The open face of a pool cleaner's front wheel needs closing against leaves and fingers. The closure must come off for service of the axle screw, with a small tool and without damage. z runs outward along the axle from the track's inner edge.

- Wheel rim: a seat at z = 31.2 between radii 58.1 and 63.6 mm.
- Wheel web, z = 22 to 25: four windows, 24 mm radially by 34 mm, centred on radius 38 mm.
- In front of the web, parts within radius 26 mm reach z = 32.1.
- Behind it a pinion turns up to z = 17; its screw head reaches z = 20.1 inside radius 46 mm.
- The track's outer edge, z = 37, should touch a pool wall first.
- Sun, chlorine, knocks.
- 200,000 a year.

Sun and chlorine point to ASA, and the number to a moulding that snaps on with no screws.

The disc lies on the rim's seat with an edge 126.8 mm across, 0.2 mm a side inside the rim. Its face rises to z = 35.5, which stays 1.5 mm behind the track's edge. At 2.3 mm thick it clears the parts in the middle by 1.1 mm.

Four hooks, 10 mm wide and 1.5 mm thick, pass through the windows and catch the outer edge of each by 0.6 mm. They bend over about 9 mm, so the strain is near 1.6 %. That holds only for a rounded root: a sharp outer corner there, at z = 31.2, can double the strain and crack the ASA. So this corner has a radius of 0.75 mm, half the hook's thickness. The catch is sloped: it pulls the disc snug, and lets go when pulled hard. The hooks end at z = 19.3 outside the screw head's circle, and above the pinion.

A 4 x 2 mm slot in the middle takes the tool, a small steel hook: it goes in along the slot, is turned a quarter under the disc and pulled. With 1.1 mm free behind the disc, its foot may be 0.9 mm thick. A screwdriver finds nothing there to lever on. The catches are undercut beneath the disc, so the mould needs four slides.

The part in CadQuery (millimetres):

```python
"""Front cover. It lies in the wheel's rim, and is pulled off with a hook in its slot."""

import cadquery as cq

DRAFT = 1
FRONT_AXLE = (150, 71)
BELT = 2.5
TREAD = 2.5
TOOTH_END = 28
FRONT_R = FRONT_AXLE[1] - BELT - TREAD
MODULE = 2
RING_TEETH = 56
WHEEL_FACE = 34
WEB_AT = 22
WHEEL_WINDOW = (24, 34)
HOOK_W = 10
HOOK_T = 1.5
HOOK_CATCH = 0.6
SPOKES = 4
SPOKE_R = 38

RING_R = MODULE * RING_TEETH / 2
FLANGE_AT, HOOK_R = TOOTH_END + 1, SPOKE_R + WHEEL_WINDOW[0] / 2

inner, face, seat, neck, tip = RING_R + 2.3, WHEEL_FACE + 1.5, FLANGE_AT + 2.2, HOOK_R - 0.2, HOOK_R + HOOK_CATCH

part = (
    cq.Workplane("XZ")
    .polyline([
        (0, face),
        (inner - 2.5, face - 0.4),
        (inner - 0.6, face - 1.8),
        (FRONT_R - 2.7, WHEEL_FACE - 0.9),
        (FRONT_R - 2.6, seat),
        (inner - 2.6, seat),
        (inner - 3, face - 2.7),
        (0, face - 2.3),
    ])
    .close()
    .revolve(360, (0, 0), (0, 1))
)

# a hook through each window of the wheel, its root rounded on the side that bending stretches
root = HOOK_T / 2
section = (
    cq.Workplane("XZ")
    .moveTo(neck - HOOK_T - 0.1, face - 2)
    .lineTo(tip + 0.1, face - 2)
    .lineTo(tip, seat)
    .lineTo(neck + root, seat)
    .tangentArcPoint((neck, seat - root), relative=False)
    .lineTo(neck, WEB_AT + 0.1)
    .lineTo(tip, WEB_AT - 0.35)
    .lineTo(tip - 1.2, WEB_AT - 2.7)
    .lineTo(neck - HOOK_T + 0.1, WEB_AT - 2.7)
    .close()
    .extrude(HOOK_W, both=True)
)
hook = section.intersect(
    cq.Workplane("XY", origin=(HOOK_R, 0, face))
    .rect(20, HOOK_W)
    .extrude(WEB_AT - 3 - face, taper=DRAFT)
)
for k in range(SPOKES):
    part = part.union(hook.rotate((0, 0, 0), (0, 0, 1), 360 * k / SPOKES))

slot = (
    cq.Workplane("XY", origin=(0, 0, FLANGE_AT))
    .rect(4, 2)
    .extrude(40 - FLANGE_AT)
    .rotate((0, 0, 0), (0, 0, 1), -180 / SPOKES)
)
result = part.cut(slot)
```
